Task: hold a control aerial upright beside a quadcopter's deck. Datum: the axis of the left standoff, at floor level; x points outward, y aft.

The standoff is 6 mm thick and 45 mm high. Another stands at x -35.5, with only its top 4 mm free. The deck lies on both, from 45 to 49 mm, and its edge is at x 8.5.

The aerial is a T: a 5.5 mm thick hub in the middle of 152 mm long whips, with the stem leaving sideways. It weighs 3.5 g. Its hub should be at least 60 mm above the deck and its whips within 10 degrees of upright. A 1.6 mm lead comes down to the floor level.

A 267 mm propeller turns about (150.5, -87), between 44 and 53 mm height. Keep 15 mm away at that height.

Branches and hands may knock the top with 30 N. It must not swivel. 50 a year.

A knock-proof, bent, one-off shape suits sintered PA12, which is tough and needs no tool.

The foot is a 10 mm sleeve over the standoff. From 29 mm up it widens outward, so that the mast passes the deck's edge with 1 mm to spare. Above, it leans out by 12 degrees and stays 21 mm from the propeller at blade height.

The shaft measures 9 x 10 mm. A 30 N knock at the top, 130.5 mm up, bends it at deck level: 30 x 85.5 / 117 mm³ = 22 MPa, with more at the corner there, against about 48 MPa for PA12.

One round standoff cannot stop the mast from turning. A flat stay, 8 x 4 mm, therefore reaches to the second standoff and fills the free 4 mm under the deck.

The aerial's hub lies in a shallow saddle 119.5 mm up, with a notch for its stem, and a cable tie holds it. The whips lean 5 degrees. The lead is tied down the shaft.

The part in FreeCAD (millimetres):

```python
"""Mast."""

import math
import FreeCAD as App
import Part
from FreeCAD import Vector

PLATE = 4
ARM_T = 10
SHORT_POST = 31
LONG_POST = ARM_T + PLATE + SHORT_POST
CORNERS = [(1, -1), (-1, -1), (-1, 1), (1, 1)]
POST_D = 6
MAST_X = 35.5
SLEEVE_D = 10
MAST_W, MAST_LEAN, MAST_OUT, ELBOW_Z, HEAD_Z, MAST_TOP = 9, 12, 14, 29, 104, 130.5
MAST_DEPTH, MAST_R = SLEEVE_D, 2
MAST_BORE, STAY_W, STAY_T = POST_D + 0.2, 8, 4
SADDLE_W, SADDLE_L, SADDLE_T, SADDLE_LIP = 8.6, 21, 5, 0.8
DIPOLE_D = 5.5
DIPOLE_X = -1.8
DIPOLE_Z = 119.5
DIPOLE_LEAN = 5


def rounded(corners, z):
    """A rectangular wire at height z from (x, y, corner radius)."""
    points = [Vector(x, y, z) for x, y, radius in corners]
    arcs = []
    for i, corner in enumerate(points):
        radius = corners[i][2]
        start = corner + (points[i - 1] - corner).normalize() * radius
        end = corner + (points[(i + 1) % len(points)] - corner).normalize() * radius
        center = start + end - corner
        middle = center + (corner - center).normalize() * radius
        arcs.append((start, middle, end))
    edges = []
    for i, (start, middle, end) in enumerate(arcs):
        edges.append(Part.LineSegment(arcs[i - 1][2], start).toShape())
        edges.append(Part.Arc(start, middle, end).toShape())
    return Part.Wire(edges)


def mast_x(z):
    return MAST_OUT + (z - LONG_POST) * math.tan(math.radians(MAST_LEAN))


def mast_section(z, radius):
    return rounded([(mast_x(z) + a * MAST_W / 2, b * MAST_DEPTH / 2, radius) for a, b in CORNERS], z)


DIPOLE_SEAT = App.Placement(
    Vector(mast_x(DIPOLE_Z) + DIPOLE_X, (MAST_DEPTH + DIPOLE_D) / 2, DIPOLE_Z),
    App.Rotation(Vector(0, 1, 0), DIPOLE_LEAN) * App.Rotation(Vector(0, 0, 1), 180),
)

half, out = SLEEVE_D / 2, MAST_OUT + MAST_W / 2
foot = [(a * half, b * half, 4.5) for a, b in CORNERS]
mast = Part.Face(rounded(foot, 0)).extrude(Vector(0, 0, ELBOW_Z))
knee = [(out, -half, MAST_R), (-half, -half, 4.5), (-half, half, 4.5), (out, half, MAST_R)]
elbow = Part.makeLoft([rounded(foot, ELBOW_Z), rounded(knee, LONG_POST)], True, True)
mast = mast.fuse(elbow).removeSplitter()
upper = Part.makeLoft(
    [mast_section(LONG_POST, MAST_R), mast_section(HEAD_Z, MAST_R), mast_section(HEAD_Z + 3, 1.2), mast_section(MAST_TOP, 1.2)],
    True,
    True,
)
mast = mast.fuse(upper).removeSplitter()

# a stay to the middle standoff keeps it from swivelling
stay = Part.makeBox(MAST_X, STAY_W, STAY_T, Vector(-MAST_X, -STAY_W / 2, LONG_POST - STAY_T))
ring = Part.makeCylinder(half, STAY_T, Vector(-MAST_X, 0, LONG_POST - STAY_T))
mast = mast.fuse(stay.fuse(ring).removeSplitter()).removeSplitter()
for x in (0, -MAST_X):
    mast = mast.cut(Part.makeCylinder(MAST_BORE / 2, LONG_POST, Vector(x, 0, 0)))

# the dipole's hub lies in a saddle, its stem in a notch
r, w, low = DIPOLE_D / 2, SADDLE_W / 2, -SADDLE_L / 2
outline = Part.makePolygon([
    Vector(-r, 0, low),
    Vector(-r, -SADDLE_LIP, low),
    Vector(-w, -SADDLE_LIP, low),
    Vector(-w, SADDLE_T - SADDLE_LIP, low),
    Vector(w, SADDLE_T - SADDLE_LIP, low),
    Vector(w, -SADDLE_LIP, low),
    Vector(r, -SADDLE_LIP, low),
    Vector(r, 0, low),
])
hub = Part.Arc(Vector(r, 0, low), Vector(0, r, low), Vector(-r, 0, low)).toShape()
saddle = Part.Face(Part.Wire(outline.Edges + [hub])).extrude(Vector(0, 0, SADDLE_L))
mast = mast.fuse(saddle.transformed(DIPOLE_SEAT.toMatrix())).removeSplitter()
notch = Part.makeBox(SADDLE_W, DIPOLE_D, DIPOLE_D, Vector(0, -DIPOLE_D / 2, -DIPOLE_D / 2))
mast = mast.cut(notch.transformed(DIPOLE_SEAT.toMatrix())).removeSplitter()

result = mast
Part.show(result)
```
